Where a 7.6 mm tether takes the weight of an underwater instrument, it is laid in a loop and its two legs are tied side by side. The loop needs a former that keeps the tether from kinking: its centre line may not bend tighter than twice its diameter. A 4.5 mm rope is hitched with three turns through the former and round the loop's crown, and pulls away from the tied neck with up to 52 N when the instrument hangs in air. It is used in fresh and salt water; 15 a year.

Twice 7.6 mm is 15.2, so I lay the tether's centre line on a 17 mm radius round the crown. From there the sides run straight to a narrow tip, where the two legs meet.

The groove is 8 mm wide, 0.2 mm a side more than the tether, and its floor lies at 13.2 mm. Cheeks 1.5 mm thick rise past the tether's centre line by 2.5 mm at the crown and 0.7 mm at the tip, enough to keep it in while the ties are pulled tight. The whole is 39 mm wide, 55 long and 11 thick.

A 21 mm eye passes the three turns, 13.5 mm side by side. The ring left at the crown is only 2.7 mm thick, but the rope presses it against the tether, so it is squeezed and hardly bent: 52 N over the turns' 13.5 × 11 mm is 0.35 MPa. Sintered nylon suits that load, does not rust, and makes the groove without a split mould.

The model, in build123d:

```python
"""Thimble."""

import math
from build123d import *

PLAY = 0.2  # a side, in printed sockets
THIMBLE_R = 17
THIMBLE_L = 36
THIMBLE_T = 11
THIMBLE_HOLE = 21
TETHER_D = 7.6
STANDING = (Align.CENTER, Align.CENTER, Align.MIN)
UP = (0, 0, 1)
CUT = Mode.SUBTRACT


def polar(r, angle):
    return r * math.cos(math.radians(angle)), r * math.sin(math.radians(angle))


def facing(point, way, across=None):
    """A place whose z points along way."""
    return Plane(origin=point, x_dir=across, z_dir=way).location


def rods(d, starts, way, length, mode=Mode.ADD):
    with Locations(*[facing(p, way) for p in starts]):
        Cylinder(d / 2, length, align=STANDING, mode=mode)


def disc(d, z0, z1, mode=Mode.ADD):
    rods(d, [(0, 0, z0)], UP, z1 - z0, mode)


with BuildPart() as thimble:
    for grow, half, mode in ((2.5, THIMBLE_T / 2, Mode.ADD), (9, TETHER_D / 2 + PLAY, CUT), (-TETHER_D / 2, THIMBLE_T / 2, Mode.ADD)):
        with BuildSketch():
            r, tip = THIMBLE_R + grow, max(3 + grow, 1)
            Circle(r)
            with Locations((0, -THIMBLE_L + 6)):
                Circle(tip)
            slant = math.degrees(math.asin((r - tip) / (THIMBLE_L - 6)))
            (x0, y0), (x1, y1) = polar(r, -slant), polar(tip, -slant)
            Polygon((x0, y0), (-x0, y0), (-x1, y1 - THIMBLE_L + 6), (x1, y1 - THIMBLE_L + 6), align=None)
        extrude(amount=half, both=True, mode=mode)
    disc(THIMBLE_HOLE, -THIMBLE_T, THIMBLE_T, CUT)

result = thimble.part
```
